- Closes the back of a toy robot's head and keeps the folded skin in shape there.
- Datum: the head's centre, seen from behind; z up.
- Skin: 1.2 mm thick, 53 x 41 mm outside, with outer corners of 11.2 mm radius. Four tabs, each 2.5 mm long, point backwards in line with it: 8 mm high at the middle of both sides, 10 mm wide at the middle of top and bottom. Its ends are held elsewhere; the 0.2 mm seam between them splits the bottom tab in the middle.
- A tie inside the head ends in two flat tenons at z = 4, from x = 3 to 8 on both sides, 2.5 mm thick (2.7 at most).
- Two fixed posts stand 5.5 mm behind the skin's edge, and the head rocks in front of them.
- Load: a 10 N fingertip. No glue, and no screw heads on show.
- Yearly need: 20,000.

With no screws allowed, the tie's tenons have to hold this plate, and the plate has to locate the skin. Laser-cut 2.5 mm plywood ends flush with the tabs and leaves 3 mm to the posts behind.

Its outline is the skin's own, 53 x 41 mm with 11.2 mm corners, so it covers the strip's raw edge and backs it all round. Notches 1.2 mm deep in the middle of each side take the tabs, with 0.2 mm of play along them. The floor of each notch supports its tab from inside against a push.

Two mortises are 4.8 mm long for the 5 mm tenons. They grip on laser-cut edges, and at 2.7 mm high they also take the thickest ply. A fingertip from behind presses the plate against the skin's edge.

The part in FreeCAD (millimetres):

```python
"""Rear plate, drawn flat round the head's centre: y here is the head's z, and the plate's mid-plane is at z = 0."""

import FreeCAD as App
import Part
from FreeCAD import Vector

PLY = 2.5
PRESS = 0.2  # a mortise that holds by itself is this much shorter than its tenon: twice the laser's scatter
PLAY = 0.2  # a mortise that only locates is this much over, and so is every mortise across the ply, which runs from 2.3 to 2.7
WALL_FEET = [(-8, -3), (3, 8)]  # the tie's two tenons, from side to side
HEAD_W, HEAD_H = 53, 41
WRAP_T = 1.2  # the thickest ply that the shop takes round these corners; ribs back it instead of full ply
HEAD_R = 10 + WRAP_T  # the least bend radius and the wrap
SIDE_TAB = 8
TOP_TAB = 10
TIE_Z = 4
RIGHT, LEFT = -1, 1
SIDES = (RIGHT, LEFT)


def about(middle, size=PLY):
    return middle - size / 2, middle + size / 2


def mortise(us, vs):
    """A rectangle between two ranges, right through the ply."""
    return Part.makeBox(abs(us[1] - us[0]), abs(vs[1] - vs[0]), 2 * PLY, Vector(min(us), min(vs), -PLY))


def tight_mortise(us, vs, grip=PRESS):
    """It grips on the tenon's cut edges, and has play across the ply."""
    wide, high = abs(us[1] - us[0]), abs(vs[1] - vs[0])
    wide, high = (wide - grip, high + PLAY) if wide > high else (wide + PLAY, high - grip)
    return mortise(about(sum(us) / 2, wide), about(sum(vs) / 2, high))


def frame_blank():
    """What both ends of the head have: notches for the wrap's tabs, and mortises for the tie."""
    blank = Part.makeBox(HEAD_W, HEAD_H, PLY, Vector(-HEAD_W / 2, -HEAD_H / 2, -PLY / 2))
    blank = blank.makeFillet(HEAD_R, [e for e in blank.Edges if e.BoundBox.ZLength > PLY / 2])
    cuts = []
    for s in SIDES:
        cuts.append(mortise((s * (HEAD_W / 2 - WRAP_T), s * HEAD_W / 2), about(0, SIDE_TAB + PLAY)))
        cuts.append(mortise(about(0, TOP_TAB + PLAY), (s * (HEAD_H / 2 - WRAP_T), s * HEAD_H / 2)))
    for foot in WALL_FEET:
        cuts.append(tight_mortise(foot, about(TIE_Z)))
    return blank.cut(cuts)


result = frame_blank()
Part.show(result)
```
